A carriage is driven by a 15 mm toothed belt whose teeth lie in the grooves of a jaw. Peak pull is 480 N. The teeth carry it, but under load they try to climb out with about 175 N. We need the piece that keeps the belt down.

Measured across from the belt's middle, the jaw has solid metal on one side only, from 9.2 mm out to the carriage plate at 16 mm. Its top is flush with the belt's back. Along the belt, two guide blocks leave a gap of 26.6 mm. A rail passes 10 mm above the belt's back, and everything, fasteners included, must stay under it. The belt is changed on site, so the piece comes off and on again. 60 a year.

With metal on one side only, the clamp is a small plate that reaches over the belt like a tongue. It is 23.7 mm across the belt and 24 mm along it. That leaves 1.3 mm to each guide block and 0.3 mm to the carriage plate, and it covers the belt's full width.

Two M3 screws stand 12.2 mm from the belt's middle. At their 3.4 mm holes the section is 24 - 6.8 = 17.2 mm wide and 3.04 thick, so 175 x 12.2 / (17.2 x 3.04² / 6) = 81 MPa. Stainless 304 yields at about 200, and it needs no coating that would chip when the belt is changed.

Plate and screw heads together rise 6 mm, under the 10 allowed. Everything is flat, so it is only laser-cut. Corners have a 1 mm radius.

The model, in OpenSCAD:

```openscad
/* Y belt clamp. The belt runs along y with its middle at x = 46, and the carriage plate begins at x = 62.
The face on the jaw and the belt's back is z = 0. */

$fn = 96;
eps = 0.01;

PLATE = 3.04;
CLEAR = 3.4;
Y_TABLE_X = 62;
Y_BELT_X = 46;
JAW_SCREW_X = 58.2;
JAW_SCREW = 7.5;

module oblong(u, v, radius) {
    offset(r = radius) offset(delta = -radius)
        translate([u[0], v[0]])
            square([u[1] - u[0], v[1] - v[0]]);
}

difference() {
    linear_extrude(PLATE)
        oblong([Y_BELT_X - 8, Y_TABLE_X - 0.3], [-12, 12], 1);
    for (y = [-JAW_SCREW, JAW_SCREW])
        translate([JAW_SCREW_X, y, -eps])
            cylinder(d = CLEAR, h = PLATE + 2 * eps);
}
```
